The hand-turned worm that tilts a welding positioner's head runs in two steel blocks, each 24 mm thick with a 20 mm bore. This bearing goes into each block, 800 a year in all. The shaft's journals are 15.9 mm. Facing the block's inner side, 2.1 mm away, is a thrust shoulder that turns with the shaft, 26 mm across at the front and 22 mm at the rear. Each bearing may see 0.5 kN sideways and 1.23 kN endwise, the endwise load mostly at the rear, at hand speed, in grease and with grinding dust about.

Endwise load is the harder one, so the bush has a flange on its inner end. It is 26 mm across, matching the larger shoulder, and 2 mm thick, which leaves 0.1 mm of play. At the rear the 22 mm shoulder leaves a ring of about 153 mm², so 1.23 kN presses at 8 MPa. Slow greased phosphor bronze on steel can take that.

The sleeve uses the block's full 24 mm. Sideways pressure is 500 / (16 × 24) = 1.3 MPa, and the long bore keeps the shaft straight.

The outside is 0.05 mm over the block's 20 mm bore and is pressed in. Pressing closes the 16 mm bore by about the same amount, which leaves 0.05 mm of play on the journal. Seat and bore are turned in one chucking from bronze bar, so they run true. The wall is 2 mm. One shape serves both ends.

CAD program (build123d, mm):

```python
"""Worm bush."""

import math
from build123d import *

CHAMFER = 0.5  # lead-in of bores, spigots and shaft ends
PRESS = 0.05  # interference of the bronze bushes
BLOCK_T = 24
WORM_SHAFT_D = 16
WORM_BUSH_D, WORM_BUSH_FLANGE_D, WORM_BUSH_FLANGE_T = 20, 26, 2


def chamfered(profile):
    """The corners (r, z) of a turned section; a third number chamfers that corner."""
    points = []
    for k, (r, z, *cut) in enumerate(profile):
        for other in (profile[k - 1], profile[(k + 1) % len(profile)]) if cut else ():
            share = cut[0] / math.dist((r, z), other[:2])
            points.append((r + (other[0] - r) * share, z + (other[1] - z) * share))
        if not cut:
            points.append((r, z))
    return points


def outline(points, plane=Plane.XY):
    with BuildSketch(plane) as sketch:
        with BuildLine():
            Polyline(*points, close=True)
        make_face()
    return sketch.sketch


def half_section(profile):
    return outline(chamfered(profile), Plane.XZ)


def bush_profile(bore, outside, length, flange_d, flange_t):
    """A flanged bush: the flange lies under z = 0."""
    return [(bore / 2, -flange_t, CHAMFER), (flange_d / 2, -flange_t), (flange_d / 2, 0), ((outside + PRESS) / 2, 0), ((outside + PRESS) / 2, length, CHAMFER), (bore / 2, length)]


WORM_BUSH = bush_profile(WORM_SHAFT_D, WORM_BUSH_D, BLOCK_T, WORM_BUSH_FLANGE_D, WORM_BUSH_FLANGE_T)

with BuildPart() as bush:
    revolve(half_section(WORM_BUSH), Axis.Z)

result = bush.part
```
